Wound on this drum is 600 mm of thread, 0.6 mm thick, from which a 5.8 N toy hangs. Its axis and the top of a felt ring, 20 mm outside and 12 inside, are the datum: the drum is driven by friction on that felt, turns on a 5 mm sleeve when the clutch slips, and is pressed down by a spring 7.6 mm across and 6.6 mm long, which pushes with 24 N from a washer at z = 8.2. It sits in a round room about 23.7 mm across with a ceiling at z = 11, the thread leaves at z = 3.4 and should wind in at 30 mm/s or more at 65 rpm, and 150,000 are needed a year.

The drum must slip smoothly on its sleeve, so I mould it in acetal, with two slides forming the barrel between the flanges. An 11 mm core winds π × 11.6 × 65 / 60 = 39 mm/s. Over 5 mm of width it takes eight turns a layer, so two layers just hold the 600 mm if it winds evenly.

The core is hollow, 8.2 mm across at its foot, and the spring stands inside it on the lower flange. That flange is 1.6 mm thick, which gives the spring its 6.6 mm, and its 5.2 mm bore runs on the sleeve.

Both flanges are 22.8 mm across. The gap to the room's wall is then under 0.5 mm, too narrow for the thread to slip past. The thread passes through a 1 mm hole in the upper flange, outside the wound layers, and its knot has 3.2 mm of room below the ceiling.

The model, in CadQuery:

```python
"""Spool. Its lower flange lies on the felt at z = 0, and the spring stands in its core."""

import math
import cadquery as cq

WALL = 1.6
THIN = 1.2  # thickness of the upper flange
DRAFT = 0.7
RUN = 0.2
SLEEVE_D = 5
SPOOL_ROOM = 24
CORE_D = 11
CORE_W = 5
FLANGE_D = SPOOL_ROOM - 1.2
SPOOL_H, KNOT_AT, KNOT_HOLE = WALL + CORE_W + THIN, (0, 7.4), 1  # the knot lies on the upper flange, with 3.2 mm of room
DRAG_SPRING = (7.6, 0.9, CORE_W + THIN + 0.4)  # presses the spool on the felt with 24 N: it slips at twice the toy's weight


def tan(angle):
    return math.tan(math.radians(angle))


sleeve_r = (SLEEVE_D + RUN) / 2
spring_r = (DRAG_SPRING[0] + 0.6) / 2

spool = (
    cq.Workplane("XZ")
    .polyline([
        (sleeve_r, 0),
        (FLANGE_D / 2, 0),
        (FLANGE_D / 2, WALL),
        (CORE_D / 2, WALL),
        (CORE_D / 2, SPOOL_H - THIN),
        (FLANGE_D / 2, SPOOL_H - THIN),
        (FLANGE_D / 2, SPOOL_H),
        (spring_r + (SPOOL_H - WALL) * tan(DRAFT), SPOOL_H),
        (spring_r, WALL),
        (sleeve_r, WALL),
    ])
    .close()
    .revolve(360, (0, 0, 0), (0, 1, 0))
)

knot_hole = (
    cq.Workplane("XY", origin=(0, 0, SPOOL_H - THIN - 0.5))
    .center(*KNOT_AT)
    .circle(KNOT_HOLE / 2)
    .extrude(THIN + 1.5)
)

result = spool.cut(knot_hole)
```
